- Covers the fibre on a photometer's hinged sample arm, and is what the user grips to lift it, with either hand and often in gloves.
- Datum: the hinge axis; y runs along the arm, z up, x across.
- The arm's top lies at z = 11. Two pillars end there, at (x, y) = (4, 16) and (-4, 72), each with a 2.5 mm through hole.
- The fibre, 0.9 mm over its jacket, stands in an arch at x = 0: radius 44.5 mm, centre at y = 44.5, z = 5. Nothing may touch it.
- The arm opens by 100°. A screen then stands 69 mm behind the axis at its nearest tilt.
- Lifting takes about 90 N mm at the hinge (estimate, to be tested) and may need 3 N at most. Rough handling: 20 N.
- Splashes of water, ethanol and dilute bleach.
- 3,000 a year.

The fibre's arch gives the cover its form: a hood of 56.5 mm outer radius and 28 mm width, with 1.8 mm walls. At the tightest point it clears the jacket by 0.6 mm. With the arm open it stays about 7 mm from the screen.

A wing on each side serves either hand. The wings lie 64 mm from the hinge, where 90 N mm takes 90/64 = 1.4 N. Each stands out about 11 mm, enough for a gloved fingertip. With 20 N on the edge, the root of 17 x 2.5 mm sees 20 x 10.6/17.7 = 12 MPa, which PC-ABS bears easily.

Two long bosses reach down from the hood to the arm's pillars and take tapping screws from below. They pass the fibre with about 1 mm to spare.

At 3,000 a year a simple two-part mould pays. The hood widens downward and would trap the tool under the wings, so the flanks there are filled out and drafted the other way. No slides are needed.

CAD program (OpenSCAD, mm):

```openscad
// Arm cover.

$fn = 96;

WALL = 2.5;  // mouldings
THIN = 1.8;
BEAM_TOP = 11;
HOOD_Y = 49;
HOOD_Z = -3;
HOOD_R = 56.5;
HOOD_W = 28;
WING_Y = 64;
WING_Z = 22;
WING_SPAN = 50;
HOOD_SCREWS = [[4, 16], [-4, 72]];
eps = 0.01;

// A block of that size at z0, which narrows down to z1.
module block(size_x, size_y, z0, z1, at = [0, 0], taper = 0) {
    h = z0 - z1;
    inset = 2 * h * tan(taper);
    translate([at[0], at[1], z0])
        mirror([0, 0, 1])
            linear_extrude(height = h, scale = [1 - inset / size_x, 1 - inset / size_y])
                square([size_x, size_y], center = true);
}

// A round of that size at z0, which narrows toward z1.
module pin(d, z0, z1, at = [0, 0], taper = 0) {
    h = z1 - z0;
    translate([at[0], at[1], z0])
        cylinder(h = h, r1 = d / 2, r2 = d / 2 - h * tan(taper));
}

// Half the hood's section, as [radius, x], with rounded shoulders.
module hood_profile(inset) {
    half = HOOD_W / 2 - inset;
    r = HOOD_R - inset;
    round_r = half - 2;
    lean = atan(1.8 / r);
    centre_r = r - round_r;
    centre_x = half + 0.5 - 1.8 * centre_r / r - round_r / cos(lean);
    steps = 24;
    shoulder = [for (i = [0:steps])
        let (a = lean + (90 - lean) * i / steps)
        [centre_r + round_r * sin(a), centre_x + round_r * cos(a)]];
    polygon(concat(
        [[0, -half - 0.5]],
        [for (p = shoulder) [p[0], -p[1]]],
        [for (i = [steps:-1:0]) shoulder[i]],
        [[0, half + 0.5]]
    ));
}

module hood(inset, bottom = BEAM_TOP) {
    translate([0, HOOD_Y, HOOD_Z])
        intersection() {
            rotate([90, 0, 90])
                rotate_extrude(angle = 180, $fn = 192)
                    hood_profile(inset);
            translate([-HOOD_W, -HOOD_R - 1, bottom - HOOD_Z])
                cube([2 * HOOD_W, 2 * HOOD_R + 2, HOOD_R]);
        }
}

module hood_room() {
    difference() {
        hood(THIN, BEAM_TOP - eps);
        for (at = HOOD_SCREWS)
            pin(4.4, BEAM_TOP - 2 * eps, HOOD_R, at, -0.5);
    }
    for (at = HOOD_SCREWS)
        pin(1.8, BEAM_TOP - eps, BEAM_TOP + 12, at, 0.5);
}

module wings() {
    corner = 7;
    edge = 1;
    translate([0, WING_Y, WING_Z])
        hull()
            for (x = [-1, 1], y = [-1, 1])
                translate([x * (WING_SPAN / 2 - corner), y * (17 / 2 - corner), 0])
                    rotate_extrude()
                        hull() {
                            square([corner, WALL - edge]);
                            square([corner - edge, WALL]);
                            translate([corner - edge, WALL - edge])
                                circle(edge);
                        }
}

difference() {
    union() {
        wings();
        block(HOOD_W + 0.8, 17, WING_Z, BEAM_TOP, [0, WING_Y], taper = 0.6);  // lets the wings leave the mould
        hood(0);
    }
    hood_room();
}
```
